This part closes the front of a drone's electronics box to IP53 and carries its sockets. Heights are above the tray, x is from the middle, positive to the right as seen from outside. The hood around it is 497 mm wide inside up to 73 mm, then slopes in to about 367 mm at its roof, 257.5 mm up. Hood screws, M4, come in 12 mm behind its front edge: at x = ±110 through the roof, and 40 mm up through each side. The tray has M4 threads at x = ±95, ±165 and ±235, 10 mm in front of that edge, and 10 mm rods stand in the same row at 0 and ±140, bolted through with M5. It takes M20 fittings at (±108, 126), (185, 126) and (±226, 48), an M8 lamp at (-172, 126), and a box behind on M4 screws at (38, 79) and (38, 179). Thirty a year.

Plugs are pushed and pulled here by hand, so the face should be stiff, but little else loads it. One sheet of 2 mm 5052, laser-cut and folded, gives the face and all its fixings; this alloy bends over a 2 mm radius without cracking.

The foot folds outward, because the tray's threads and the rods lie in front of the hood. It is 485 mm wide, so the rods stand on it and clamp it flat to the tray. The top and side flanges fold inward, under the hood, and carry four M4 clinch nuts: the hood's screws go in from outside with nobody holding a nut.

The face stops 4 mm short of the hood's upright sides and roof, the room that the bends need, and about 0.8 mm short of its slopes, which have no flange; a foam strip closes the gap where there is no flange.

Fittings get 20.3 mm holes and the lamp 8.3 mm, cut in the flat with the outline, so they need no further set-up.

The model, in OpenSCAD:

```openscad
// Front panel: x to the right as seen from outside, y up from the tray, z out of the box; z = 0 is the face's inner side, 2 mm behind the hood's front edge.
//
// With front = false the same program draws the box's rear panel, which is open for battery packs and converter modules.

$fn = 96;
eps = 0.01;

front = true;

BOTH = [1, -1];
CLEAR_M4 = 4.5;
CLEAR_M5 = 5.5;
BOX_X = 250;
BOX_Y = 200;
BOX_KNEE = 73;
BOX_TOP_X = 184;
BOX_H = 259;
HOOD_T = 1.5;
END_T = 2;
BEND_R = 2;
FLANGE = 20;
HOOD_SCREW_X = 110;
HOOD_SCREW_Z = 40;
HOOD_SCREW_Y = BOX_Y - 12;
UPRIGHT_X = [-140, 0, 140];
UPRIGHT_Y = BOX_Y + 10;
FOOT_SCREW_X = [-235, -165, -95, 95, 165, 235];
REAR_FOOT = 12;  // a foot of the rear panel under each upright
CLINCH_HOLE = 5.4;  // for a self-clinching nut M4
PANEL_HOLE = 20.3;
LAMP_HOLE = 8.3;
// on the front panel
SERVICE_AT = [[-108, 126], [108, 126]];
SWITCH_AT = [185, 126];
LAMP_AT = [-172, 126];
CHARGE_AT = [[-226, 48], [226, 48]];
SPLITTER_AT = [38, 129];
SPLITTER_PITCH = 100;
MODULE = [62, 340, 200];
MODULE_X = [-102, -38, 38, 102];
MODULE_PLAY = 0.5;
PACK = [76, 400, 116];
PACK_X = 188;
PACK_CORNER = 8;
PACK_PLAY = 1;

BAY_X = [for (s = [-1, 1]) PACK_X + s * (PACK[0] / 2 + PACK_PLAY)];  // the packs' notches in the rear panel
END_X = BOX_X - HOOD_T - BEND_R - END_T;
END_LOW = BEND_R + END_T;
END_HIGH = BOX_H - HOOD_T - BEND_R - END_T;
TOP_FLANGE_W = 2 * BOX_TOP_X - 12;
SIDE_FLANGE_W = 62;
SPLITTER_SCREWS = [for (s = BOTH) SPLITTER_AT + [0, s * SPLITTER_PITCH / 2]];

module holes(points, d) {
    for (p = points) translate(p) circle(d = d);
}

module rounded_rectangle(size, r) {
    offset(r = r) square([size[0] - 2 * r, size[1] - 2 * r], center = true);
}

// A hole through a sheet, from its face at z = 0 upwards
module sheet_hole(d) {
    translate([0, 0, -eps]) cylinder(d = d, h = END_T + 2 * eps);
}

// The bend starts at the origin, in the middle of the sheet, and turns from x to y
module flange_profile() {
    r = BEND_R + END_T / 2;
    outer = BEND_R + END_T;
    polygon([
        [-eps, -END_T / 2],
        for (a = [-90 : 3.75 : 0]) [outer * cos(a), r + outer * sin(a)],
        [outer, FLANGE - END_T / 2],
        [BEND_R, FLANGE - END_T / 2],
        for (a = [0 : -3.75 : -90]) [BEND_R * cos(a), r + BEND_R * sin(a)],
        [-eps, END_T / 2]
    ]);
}

// out is the angle in the panel's plane; side = 1 bends out of the box, -1 into it
module flange(root, out, width, side) {
    translate([root[0], root[1], END_T / 2])
        rotate([0, 0, out])
            rotate([90 * side, 0, 0])
                linear_extrude(width, center = true) flange_profile();
}

module end_flanges() {
    feet = front ? [[0, 2 * (END_X - 2)]] : [for (x = UPRIGHT_X) [x, REAR_FOOT]];
    for (foot = feet) flange([foot[0], END_LOW], -90, foot[1], 1);
    flange([0, END_HIGH], 90, TOP_FLANGE_W, -1);
    for (s = BOTH)
        flange([s * END_X, HOOD_SCREW_Z], s > 0 ? 0 : 180, SIDE_FLANGE_W, -1);
}

module end_holes() {
    z = HOOD_SCREW_Y - BOX_Y + END_T;
    for (s = BOTH) {
        translate([s * HOOD_SCREW_X, BOX_H - HOOD_T, z])
            rotate([90, 0, 0]) sheet_hole(CLINCH_HOLE);
        translate([s * (BOX_X - HOOD_T), HOOD_SCREW_Z, z])
            rotate([0, -90 * s, 0]) sheet_hole(CLINCH_HOLE);
    }
}

module foot_holes(row, d) {
    for (x = row)
        translate([x, 0, UPRIGHT_Y - BOX_Y + END_T])
            rotate([-90, 0, 0]) sheet_hole(d);
}

module end_outline() {
    polygon([
        [END_X, END_LOW], [END_X, BOX_KNEE + 9], [BOX_TOP_X, END_HIGH],
        [-BOX_TOP_X, END_HIGH], [-END_X, BOX_KNEE + 9], [-END_X, END_LOW]
    ]);
}

module front_web() {
    difference() {
        end_outline();
        holes(concat(SERVICE_AT, [SWITCH_AT], CHARGE_AT), PANEL_HOLE);
        holes([LAMP_AT], LAMP_HOLE);
        holes(SPLITTER_SCREWS, CLEAR_M4);
    }
}

module rear_web() {
    difference() {
        union() {
            end_outline();
            for (s = BOTH)  // beside the packs it reaches down to the tray
                translate([s * (BAY_X[1] + END_X) / 2, 0.5 + END_LOW / 2])
                    square([END_X - BAY_X[1], END_LOW], center = true);
        }
        for (s = BOTH) {
            translate([s * PACK_X, 0])
                rounded_rectangle([BAY_X[1] - BAY_X[0], 2 * (PACK[2] + PACK_PLAY)], PACK_CORNER + PACK_PLAY);
            // an opening for each pair of modules
            translate([s * (MODULE_X[2] + MODULE_X[3]) / 2, 0])
                rounded_rectangle([MODULE_X[3] - MODULE_X[2] + MODULE[0] + 2 * MODULE_PLAY,
                                   2 * (MODULE[2] + 2 * MODULE_PLAY)], 3);
        }
    }
}

difference() {
    union() {
        linear_extrude(END_T) {
            if (front) front_web();
            else rear_web();
        }
        end_flanges();
    }
    end_holes();
    foot_holes(UPRIGHT_X, CLEAR_M5);
    if (front) foot_holes(FOOT_SCREW_X, CLEAR_M4);
}
```
